- Function: the driven gear between a 200 W servo motor and the hollow input shaft of a robot's roll reducer.
- Pinion: 30 spur teeth, module 1.5, 10 mm wide, thinned by 0.1 mm. They lie level with the 10 mm of seat next to the shaft's shoulder. Shaft centres are 60 mm apart.
- Ratio: 5:3 slower.
- Shaft: 30.01 mm seat with a 6 × 4 × 12 key standing 2 mm proud. A shoulder stops the gear on one side.
- Other side: the inner ring of a 30 × 42 × 7 ball bearing, 13 mm from that shoulder. Whatever touches it may be at most 33.6 mm across.
- Duty: 2,500 rpm and 2.3 N m at peak, reversing constantly.
- The reducer behind it divides any play by 50.
- Runs in fluid grease in a closed case.
- Yearly need: 300.

A 60 mm centre distance at module 1.5 means 80 teeth in all. With 30 on the pinion, this gear has 50 teeth and a 75 mm pitch circle.

Strength is no issue: 2.3 N m at 37.5 mm radius is 61 N on the teeth. Speed is, since the pitch line runs at π × 0.075 × 2,500 / 60 = 9.8 m/s and reverses all the time. So the gear is hobbed from 16MnCr5 and case hardened against wear, and its bore is ground to 30.02 mm afterwards.

Straight teeth put no thrust on the small bearing. They are thinned by 0.1 mm. With the pinion's 0.1 this gives 0.2 / 37.5 rad, or 0.3 degrees of play, which the reducer cuts to 0.006.

The drive reverses all the time, so the keyway is 6 P9, which is 5.958 to 5.988 mm, and the gear is pressed on over the key. A keyway of 6.03 mm would leave the 6 mm key 0.03 mm, which knocks at each reversal and adds 0.03 / 16 rad, or 0.1 degrees: 0.4 in all, and 0.008 behind the reducer. Keys can be as narrow as 5.97 mm, so one that slides in the gear's keyway by hand is swapped for a wider one.

A collar 3 mm long fills the gap to the bearing. At 33.6 mm across it bears on the inner ring only. The keyway reaches 17.3 mm from the axis, so it runs out through the collar and can be broached straight through.

CAD program (build123d, mm):

```python
"""Roll wheel. Its axis is z; the bearing's face lies at z = -270 and the shaft's shoulder at z = -257."""

import math
from collections import namedtuple
from functools import cache
from build123d import *

SHAFT_GRIP = 0.01
AXES = {"X": Vector(1, 0, 0), "Y": Vector(0, 1, 0), "Z": Vector(0, 0, 1)}
PLANES = {"X": Plane.YZ, "Y": Plane.XZ, "Z": Plane.XY}
CUT = Mode.SUBTRACT
Round = namedtuple("Round", "d u v", defaults=(0, 0))


def polar(radius, angle, u=0, v=0):
    return u + radius * math.cos(math.radians(angle)), v + radius * math.sin(math.radians(angle))


def box(u0, u1, v0, v1, r=0):
    return [(u0, v0, r), (u1, v0, r), (u1, v1, r), (u0, v1, r)]


def sketch(shape):
    """A face, a Round, or an outline of corners (u, v, radius)."""
    if isinstance(shape, Face):
        return shape
    with BuildSketch(mode=Mode.PRIVATE) as face:
        if isinstance(shape, Round):
            with Locations((shape.u, shape.v)):
                Circle(shape.d / 2)
        else:
            turn = sum(a[0] * b[1] - a[1] * b[0] for a, b in zip(shape, shape[1:] + shape[:1]))
            Polygon(*[c[:2] for c in (shape if turn > 0 else shape[::-1])], align=None)
            for u, v, radius in (c for c in shape if len(c) > 2 and c[2]):
                fillet(face.vertices().sort_by_distance((u, v, 0))[0], radius)
    return face.sketch.face()


def laid(axis, shape, height):
    return sketch(shape).moved(Pos(AXES[axis] * height) * Location(PLANES[axis]))


def pad(axis, shape, start, end, mode=Mode.ADD):
    """A straight extrusion between two heights."""
    return extrude(laid(axis, shape, start), end - start, dir=AXES[axis], mode=mode)


def steps(*rings, bore=0):
    """The profile of a stack of (diameter, from z, to z)."""
    outside = list(dict.fromkeys((d / 2, z) for d, *ends in rings for z in ends))
    return [(bore / 2, outside[0][1]), *outside, (bore / 2, outside[-1][1])]


B6806 = (30, 42, 7)


def involute_tooth(module, teeth, backlash):
    """One tooth as (radius, angle from its middle), root to tip."""
    pitch, alpha = module * teeth / 2, math.radians(20)
    base, root = pitch * math.cos(alpha), pitch - 1.25 * module
    roll = lambda r: math.tan(a := math.acos(min(base / r, 1))) - a
    radii = [max(base, root) + (pitch + module - max(base, root)) * k / 4 for k in range(5)]
    return [(r, (math.pi * module / 2 - backlash) / (2 * pitch) + roll(pitch) - roll(r)) for r in [root] * (root < base) + radii]


def gear_face(module, teeth, backlash):
    flank = involute_tooth(module, teeth, backlash)
    with BuildSketch(mode=Mode.PRIVATE) as face:
        with BuildLine():
            for k in range(teeth):
                rising, falling, following = ([polar(r, 360 * n / teeth + side * math.degrees(a)) for r, a in flank] for n, side in ((k, -1), (k, 1), (k + 1, -1)))
                Spline(*rising)
                Line(rising[-1], falling[-1])
                Spline(*falling[::-1])
                Line(falling[0], following[0])
        make_face()
    return face.sketch.face()


SEAM_X = -308
GEAR_FACE = -38
GEAR_MODULE = 1.5
WHEEL_TEETH = 50
GEAR_BACKLASH = 0.1
GEAR_WIDTH = 10
TUBE_SEAT = B6806[0] + SHAFT_GRIP
TUBE_KEY = (6, 2)
GEAR_PLATE_Z = SEAM_X - GEAR_FACE  # z of the bearing's face
WHEEL_Z = (GEAR_PLATE_Z + 3, GEAR_PLATE_Z + 3 + GEAR_WIDTH)
WHEEL_KEYWAY = (TUBE_KEY[0] - 0.027, B6806[0] / 2 + 2.3)  # width, at the middle of 6 P9 to grip the key; reach from the axis
WHEEL_BORE = TUBE_SEAT + 0.01
WHEEL_COLLAR = 33.6  # the largest abutment of the bearing's inner ring; the keyway runs out through it
WHEEL_PROFILE = steps((WHEEL_COLLAR, GEAR_PLATE_Z, WHEEL_Z[0]), (GEAR_MODULE * (WHEEL_TEETH + 2), *WHEEL_Z), bore=WHEEL_BORE)


@cache
def make_roll_wheel():
    with BuildPart() as wheel:
        pad("Z", gear_face(GEAR_MODULE, WHEEL_TEETH, GEAR_BACKLASH), *WHEEL_Z)
        pad("Z", Round(2 * WHEEL_PROFILE[1][0]), GEAR_PLATE_Z, WHEEL_Z[0])
        pad("Z", Round(WHEEL_BORE), GEAR_PLATE_Z, WHEEL_Z[1], CUT)
        pad("Z", box(0, WHEEL_KEYWAY[1], -WHEEL_KEYWAY[0] / 2, WHEEL_KEYWAY[0] / 2), GEAR_PLATE_Z, WHEEL_Z[1], CUT)
    return wheel.part


result = make_roll_wheel()
```
